Dust and fingers must stay out of the gap where a robot thumb leaves the palm. Please design the flexible cover between them.

Datum: the centre of the palm's flat elliptical face, 37 mm wide and 46 mm high.
- On that face stands a collar, 2 mm high and 1.8 mm inside the ellipse all round. The cover is glued there.
- The other end grips the thumb's metal link, a rounded section 18.5 × 19 mm, its narrower width tilted 20° from level. At rest the grip's centre is 34.6 mm out from the face, 4.7 mm toward the little finger and 3.9 mm up. The link points about 25° off square to the face, mostly upward. On its upper side is a 10 mm wide opening for tendon sheaths, which run inside the cover; it ends 1 mm short of the grip's centre, on the palm's side.

The thumb sweeps 75° across the palm: from rest 37° toward the little finger and 38° away, about an upright axis 0.5 mm behind the datum. It lifts through 35°, 30° up and 5° down from rest, about an axis along the link's narrower width, 15.5 mm out from the face and 4 mm below the datum. The cover must follow without holding it back, and the link end has to pull off by hand. Dry indoor air; 200 a year.

A straight sleeve would have to stretch over its whole length at each end of the sweep. This one has three folds that run right round it, and then tapers to the link. Toward the little finger they are about 6 mm deep and stand out about 3.5 mm past the face's ellipse; above, the last two are shallower. They open on the side that the thumb swings away from and close on the other. Each ring leans a little further toward the thumb, so the folds are unstrained in the rest position.

It is EPDM, press-moulded over a core, with a wall of about 1.6 mm at the palm, measured in the plane of each ring. Along the folds the inside is set in further, to about 2.2 mm and more above, but square to their steep flanks the wall is still only about 0.9 mm.

At the palm it keeps the face's full ellipse and has a recess that fits over the collar with a small gap for glue. At the link the wall ends in a narrow lip, moulded to 94.5% of the link's section. It is stretched about 6% over the metal, so it grips without glue and can be peeled back.

The side toward the little finger sets the depth of the folds. Without them its wall would be about 31 mm long from collar to lip, and with the thumb swung fully away it must span 44 mm, a stretch of about 40%. At a modulus of 2.5 MPa a strip only 10 mm wide would then pull with about 12 N, while the lip holds about 3.5 N. The lip would slip toward the palm and uncover the link's opening. The three folds give that side about 47 mm, so it bends open instead of stretching; by a bending sum that takes roughly 1 N on such a strip and 2 N over the whole side. The opposite side needs 48 mm: one tall fold near the palm would leave it 41 mm, and the three give it about 51 mm. The underside must span about 46 mm with the thumb lifted fully and swung toward the little finger. Without folds its 41 mm of wall would pull a strip 10 mm wide with about 4 N, still more than the lip holds, so the three folds run on round it and give about 52 mm.

The part in CadQuery (millimetres):

```python
"""Thumb boot.

The origin is on the wrist's axis, not at the brief's datum, which is FACET_AT here. x points toward the little finger, y out of the palm, z up to the fingertips.
"""

import math
import cadquery as cq

THUMB_AT = (-28.7, 19.6, 54)  # opposition axis
THUMB_TURN, THUMB_ROLL, THUMB_RISE = 58, 20, 23.5
SWIVEL_L = 16
THUMB_BASE_L = 39
THUMB_W, THUMB_T, THUMB_FORM = (18, 19, 18.2), 9.5, (2.8, 0)
FACET_AT, FACET_TURN, FACET = (-29, 20, 58), 55, (18.5, 23)  # the face that the thumb boot sits on, and its half axes
COLLAR_L, BOOT_WALL = 2, 1.6
COVER_WALL = 1.1
BOOT_MOUTH, BOOT_GRIP = 21, 0.945  # along the thumb's base link
BOOT_RINGS = [  # per cent of the way from facet to mouth, shift in x and z, half width, half height, degrees turned in its own plane
    # three folds, with their crests at 24, 54 and 85; no ring is wider than high, or the loft would twist
    (0, 0, 0, *FACET, 0), (10, -0.3, 0, 18.3, 23, 3), (24, -1.1, 0.3, 21.5, 27, 12), (39, -1.6, -0.3, 15.2, 19.3, 0), (54, -1.3, -2.1, 20.5, 22.1, 0), (68, -1, -1.4, 13.8, 16.5, 0),
    (85, -0.6, -0.8, 18.6, 19, 0), (100, 0, 0, 11.7, 11.8, 0)]
Y = cq.Vector(0, 1, 0)
Z = cq.Vector(0, 0, 1)


def section(z, x0, x1, back, palm, n, crown, count=20):
    """The outline at height z, widest at y = 0."""
    edges = []
    for high, bow in ((palm, 0), (back, crown)):
        fine = []
        for k in range(401):
            t = math.copysign(abs(math.cos(k * math.pi / 400)) ** (2 / n), 200 - k) if k != 200 else 0
            rise = math.sin(k * math.pi / 400) ** (2 / n) * (1 - bow * t * t) if 0 < k < 400 else 0
            fine.append(cq.Vector((x0 + x1) / 2 + t * (x1 - x0) / 2, high * rise, z))
        run = [0]
        for a, b in zip(fine, fine[1:]):
            run.append(run[-1] + (b - a).Length)
        points = [fine[0]]
        for k in range(1, count):
            s = run[-1] * k / count
            i = sum(r <= s for r in run) - 1
            points.append(fine[i] + (fine[i + 1] - fine[i]) * ((s - run[i]) / (run[i + 1] - run[i])))
        points.append(fine[-1])
        ways = [Y * math.copysign(run[-1] / count, way * high) for way in (1, -1)]
        edges.append(cq.Edge.makeSpline(points, tangents=ways, parameters=list(range(count + 1)), scale=False))
    return cq.Wire.assembleEdges(edges)


def even(rows, count):
    """Rows at even steps, on curves that pass through the given ones and never overshoot them."""
    steps = [math.hypot(b[0] - a[0], max(abs(v - u) for u, v in zip(a[1:5], b[1:5]))) for a, b in zip(rows, rows[1:])]
    rates = [[(v - u) / h for u, v in zip(a, b)] for a, b, h in zip(rows, rows[1:], steps)]
    slopes = [rates[0], *([2 * p * q / (p + q) if p * q > 0 else 0 for p, q in zip(a, b)] for a, b in zip(rates, rates[1:])), rates[-1]]
    out = []
    for i in range(count):
        s, k = i * sum(steps) / (count - 1), 0
        while k < len(steps) - 1 and s > steps[k]:
            s, k = s - steps[k], k + 1
        t, h = s / steps[k], steps[k]
        out.append([(1 + 2 * t) * (1 - t) ** 2 * a + t * (1 - t) ** 2 * h * p + t * t * (3 - 2 * t) * b + t * t * (t - 1) * h * q for a, b, p, q in zip(rows[k], rows[k + 1], slopes[k], slopes[k + 1])])
    return out


THUMB_OUT = cq.Vector(-math.cos(math.radians(THUMB_TURN)), math.sin(math.radians(THUMB_TURN)), 0)
SWIVEL = cq.Location(cq.Plane(THUMB_AT, Z, THUMB_OUT))
SWING = cq.Location((0, 0, SWIVEL_L), (0, 0, 1), THUMB_ROLL - 90)
THUMB_BASE = SWIVEL * SWING * cq.Location((0, 0, 0), (1, 0, 0), -THUMB_RISE)
FACET_OUT = cq.Vector(-math.cos(math.radians(FACET_TURN)), math.sin(math.radians(FACET_TURN)), 0)
FACET_PLANE = cq.Plane(FACET_AT, Z.cross(FACET_OUT), FACET_OUT)


def boot_body(wall):
    """Pleats from the facet to the thumb's base link; each ring leans a little further toward the thumb."""
    mouth = cq.Plane(THUMB_BASE * cq.Location((0, 0, BOOT_MOUTH)))
    rings = []
    for per_cent, dx, dz, wide, high, lean in even(BOOT_RINGS, 40):
        share = round(per_cent / 100, 6)
        normal = (FACET_OUT * (1 - share ** 2) + mouth.zDir * share ** 2).normalized()
        centre = cq.Vector(*FACET_AT) * (1 - share) + mouth.origin * share + cq.Vector(dx, 0, dz)
        # the room stops short of the mouth, to leave the lip; the pleats are steep, and need more wall, most of all above
        past, steep = (-COVER_WALL * share ** 12 or -0.5) * bool(wall), 0.4 * wall * math.sin(math.pi * share)
        up = (Z - normal * normal.z).normalized()
        x_dir = up * math.cos(math.radians(lean)) + up.cross(normal) * math.sin(math.radians(lean))
        rings.append(cq.Wire.makeEllipse(high - wall - 1.5 * steep, wide - wall - steep, centre + normal * past - Z * (steep / 2), normal, x_dir))
    return cq.Workplane(obj=cq.Solid.makeLoft(rings))


def boot_room():
    half = (THUMB_W[0] + (THUMB_W[1] - THUMB_W[0]) * BOOT_MOUTH / THUMB_BASE_L) / 2
    inset = BOOT_WALL + 0.15
    collar = cq.Workplane(FACET_PLANE).workplane(offset=-0.2).ellipse(FACET[0] - inset, FACET[1] - inset).extrude(COLLAR_L + 0.3)
    room = boot_body(BOOT_WALL).union(collar)
    for start, length, share in ((-9, 7, 1), (-2.5, 8, BOOT_GRIP)):  # the link's own room, and the mouth that is stretched over it
        outline = section(BOOT_MOUTH + start, *(share * size for size in (-half, half, -THUMB_T, THUMB_T)), *THUMB_FORM)
        link = cq.Solid.extrudeLinear(outline, [], cq.Vector(0, 0, length))
        room = room.union(cq.Workplane(obj=link.moved(THUMB_BASE)))
    return room


result = boot_body(0).cut(boot_room())
```
